This part keeps a swivelling rod end clear of the lug that carries it, on a robot's levelling linkage.

- It sits on a 20 mm pin, between the rod end's ball and the lug.
- Ball face and lug face are 5.5 mm apart.
- The ball is 34.9 mm in diameter and 25 wide, so its flat face is only 24.4 mm across. The eye round it is 18 wide and must stay free to tilt.
- A nut clamps the stack with up to 25 kN.
- Production needs 1,200 a year, four to a robot.

The small face of the ball sets the pressure. Between the spacer's chamfered bore, 21.3 mm at the face, and the ball's 24.4 mm edge there are only 111 mm² of contact. At 25 kN that is 225 MPa, close to the yield of mild steel, so I use C45.

It is a plain ring turned from 30 mm bar: bore 20.5 mm, so it drops over the pin, and length 5.5 mm. The outside is 28 mm, which spreads the load on the lug beyond the ball's edge. The eye's side lies 3.5 mm behind the ball's face, so the ring leaves it room to tilt. Both ends are alike, chamfered 0.4 mm, and it cannot be fitted the wrong way round.

CAD program (build123d, mm):

```python
"""Rod spacer."""

from build123d import *

LEAD_IN = 0.8
ROD_SPACER = 5.5
ROD_PIN = 20


def outline(*corners):
    """A polygon; a corner's third number is its radius."""
    with BuildSketch() as sketch:
        Polygon(*[c[:2] for c in corners], align=None)
        for x, y, r in [c for c in corners if len(c) == 3]:
            fillet(sketch.vertices().sort_by_distance((x, y, 0))[0], r)
    face = sketch.face()
    return face if face.normal_at().Z > 0 else -face


def turned(*corners):
    """The half section (r, z) of a round piece, to be revolved about z."""
    return Plane.XZ * outline(*corners)


def tube_section(bore, d, long):
    c = LEAD_IN / 2
    return [(bore / 2, c), (bore / 2 + c, 0), (d / 2 - c, 0), (d / 2, c), (d / 2, long - c), (d / 2 - c, long), (bore / 2 + c, long), (bore / 2, long - c)]


ROD_SPACER_SECTION = tube_section(ROD_PIN + 0.5, 28, ROD_SPACER)
section = ROD_SPACER_SECTION

with BuildPart() as part:
    revolve(turned(*section), Axis.Z)

result = part.part
```
